A robot thumb swings on this bracket, driven by a rack. Datum: the middle of the swing axis, which is z; x points to the thumb's side, y to the back of the hand.

- Thumb yoke: 12 mm high, 4 mm shaft, running in two flanged bushes 4 × 5.5 × 4 mm, flange 9 × 0.75 mm, flanges toward the yoke; 0.1 mm end play. At its middle it carries the gear for the rack: module 0.5, 26 teeth, 14 mm across the tips, 4 mm wide.
- Rack: 5.96 mm round, 15 mm long, along x at y = 8.5, z = 0, teeth to −y, stroke 10 mm. It needs guidance.
- Servo: shoulder at x = −18.8 on the rack's axis, M8 nose toward +x, 5.3 mm long, with a flat 3.5 mm from its axis and a 2 mm nut; 150 N.
- Palm frame: flat face at y = 19. M2 screws from behind at (x, z) = (−10.8, ±7), (−1, 7), (−3, −7); 2 mm dowel at (−10.8, 0).
- Load: 17 N on the thumb's tip, about 120 mm from the datum, which tilts the shaft with 2.0 N m.
- Dry air. 50 a year.

Shaft, rack and servo must stay in line with each other, so one milled piece holds all three.

Two arms carry the bushes, 13.6 mm apart: the yoke, its play and both flanges. The bushes' middles lie 16.1 mm apart, so 2.0 N m puts about 125 N on each, or 8 MPa on 4 × 4 mm; the servo's push adds at most 5 MPa. 6061 is enough for the arms, which keep 3 mm of wall round each bush, and 1.85 mm at the chamfered inner mouths.

The bushes go in from between the arms, and each has a radius under its flange. A sharp edge would hold the flange off the arm by as much as that radius, and 0.05 mm at each would already use up the 0.1 mm end play. Both inner mouths therefore have a chamfer of 1.2 mm × 45°. It leaves the flange a seat 0.55 mm wide all round, and the arm, 3.25 mm thick, still grips about 1.5 mm of the bush. Even with the servo's 80 N on top of the 125 N, that is 205 N on 5.5 × 1.5 mm, or 25 MPa on the aluminium.

The rack slides in a 6 mm bore, about 11.6 mm long at its axis. Its front is cut open for the teeth, 1.2 mm in front of the rack's axis. The bore thus wraps more than half of the rack and keeps it in, while the gear's thrust presses it to the closed side.

A 3 mm lug takes the servo, with a flat in its hole against turning. The space between lug and arms is open for the nut. A 3.5 mm plate joins everything along the frame.

The model, in CadQuery:

```python
"""Swing bracket. Two arms for the bushes, the rack's guide and the lug for the swing servo.

The datum, the middle of the swing axis, lies at (24, -11, 31) here; the axes point the same way.
"""

import math
import cadquery as cq

PIN_RUN_D = 2.02
LEAD_IN = 0.3
EYE_LEAD = 0.2
KNUCKLE_Y = 0.5
CASE_D = 12
NOSE_HOLE = 8.2
NOSE_KEY = 3.55
LUG_T = 3
BASE_BACK = 7.5
M2_THREAD = 4.4
M2_DRILL = 5.4
SWING_AT = (24, -11)
MODULE = 0.5
TEETH = 26
GEAR_Z = 31
SWING_BUSH_D, SWING_BUSH_L, SWING_FLANGE = 5.5, 4, (9, 0.75)  # the flanges face the yoke and take its thrust
FLANGE_LEAD = 1.2  # at the inner mouths of the bushes' bores, clears the radius under each flange
YOKE_H, END_PLAY, ARM_R = 12, 0.1, 5.8
RACK_D = 6
RACK_AXIS = 2
SWING_LUG_X, GUIDE_FRONT, BRACKET_WEB, BRACKET_END = 5.2, -3.7, 4.5, 27
BRACKET_SCREWS, BRACKET_DOWEL = ((13.2, 24), (13.2, 38), (23, 38), (21, 24)), (13.2, 31)
PITCH_R = MODULE * TEETH / 2
RACK_Y = SWING_AT[1] + PITCH_R + RACK_AXIS
BRACKET_GAP, BRACKET_H = YOKE_H + END_PLAY + 2 * SWING_FLANGE[1], YOKE_H + END_PLAY + 2 * SWING_BUSH_L
FRAME_Y = KNUCKLE_Y + BASE_BACK


def turning(*points):
    """A solid of revolution about z from (radius, z) points."""
    return cq.Workplane("XZ").polyline(points).close().revolve(360, (0, 0), (0, 1)).val()


def bore(place, d, length, lead=LEAD_IN, both=True):
    """A through hole along z of a place, evenly about it, with a lead-in at its lower end or at both."""
    r, h = d / 2, length / 2
    upper = [(r, h - lead), (r + lead, h)] if both else [(r, h)]
    return turning((0, -h), (r + lead, -h), (r, lead - h), *upper, (0, h)).moved(place)


def blind(place, d, depth, drill_d, drill_depth):
    """A hole into -z of a place that ends in the drill's point; a thread stands at its major diameter over its tap drill."""
    r = drill_d / 2
    return turning(
        (0, 0), (d / 2, 0), (d / 2, -depth), (r, -depth), (r, -drill_depth), (0, -drill_depth - 0.36 * r)
    ).moved(place)


def lead_in(place, d, lead=LEAD_IN):
    """At the mouth of a hole that goes into -z of a place."""
    return turning((0, 0), (d / 2 + lead, 0), (d / 2, -lead), (0, -lead)).moved(place)


def along_y(x, y, z, angle=-90):
    """A place whose z points to the back of the hand, or to its front at an angle of 90."""
    return cq.Location((x, y, z), (1, 0, 0), angle)


x, y = SWING_AT
r, foot, lug_end = ARM_R, GEAR_Z - BRACKET_H / 2, RACK_Y - CASE_D / 2

# the rounded corner between the guide's side and the frame
corner_r, corner_x, corner_y = 3, x + r - 3, 1
run_x, run_y = BRACKET_END - corner_x, FRAME_Y - corner_y
a = math.atan2(run_y, run_x) + math.asin(corner_r / math.hypot(run_x, run_y))
corner_exit = (corner_x + corner_r * math.sin(a), corner_y - corner_r * math.cos(a))

bracket = (
    cq.Workplane("XY", origin=(0, 0, foot))
    .moveTo(x + r, y)
    .lineTo(x + r, corner_y)
    .tangentArcPoint(corner_exit, relative=False)
    .lineTo(BRACKET_END, FRAME_Y)
    .lineTo(SWING_LUG_X, FRAME_Y)
    .lineTo(SWING_LUG_X, lug_end)
    .lineTo(SWING_LUG_X + LUG_T, lug_end)
    .lineTo(SWING_LUG_X + LUG_T, BRACKET_WEB)
    .lineTo(x - r, BRACKET_WEB)
    .lineTo(x - r, y)
    .threePointArc((x, y - r), (x + r, y))
    .close()
    .extrude(BRACKET_H)
)
bracket = bracket.cut(
    cq.Workplane("XY", origin=(x, GUIDE_FRONT - 20, GEAR_Z))
    .box(3 * r, 20, BRACKET_GAP, centered=(True, False, True))
)

bracket = bracket.cut(bore(cq.Location((x, y, GEAR_Z)), SWING_BUSH_D, BRACKET_H))
for side, angle in ((-1, 0), (1, 180)):  # the bushes go in from between the arms
    mouth = cq.Location((x, y, GEAR_Z + side * BRACKET_GAP / 2), (1, 0, 0), angle)
    bracket = bracket.cut(lead_in(mouth, SWING_BUSH_D, FLANGE_LEAD))

bracket = bracket.cut(
    cq.Workplane("YZ", origin=(x, RACK_Y, GEAR_Z)).circle(RACK_D / 2).extrude(1.5 * r, both=True)
)
bracket = bracket.cut(lead_in(cq.Location((x + r, RACK_Y, GEAR_Z), (0, 1, 0), 90), RACK_D))

# through the lug; the flat clocks the servo
nose_r = NOSE_HOLE / 2
key_w = math.sqrt(nose_r**2 - NOSE_KEY**2)
bracket = bracket.cut(
    cq.Workplane("YZ", origin=(SWING_LUG_X, RACK_Y, GEAR_Z))
    .moveTo(-key_w, -NOSE_KEY)
    .threePointArc((0, nose_r), (key_w, -NOSE_KEY))
    .close()
    .extrude(LUG_T)
)
nose_lead = turning((0, 0), (nose_r + LEAD_IN, 0), (0, nose_r + LEAD_IN))
bracket = bracket.cut(nose_lead.moved(cq.Location((SWING_LUG_X, RACK_Y, GEAR_Z), (0, 1, 0), 90)))

for u, z in BRACKET_SCREWS:
    bracket = bracket.cut(blind(along_y(u, FRAME_Y, z), 2, M2_THREAD, 1.6, M2_DRILL))
dowel = along_y(BRACKET_DOWEL[0], (BRACKET_WEB + FRAME_Y) / 2, BRACKET_DOWEL[1], 90)
bracket = bracket.cut(bore(dowel, PIN_RUN_D, FRAME_Y - BRACKET_WEB, EYE_LEAD, both=False))

result = bracket
```
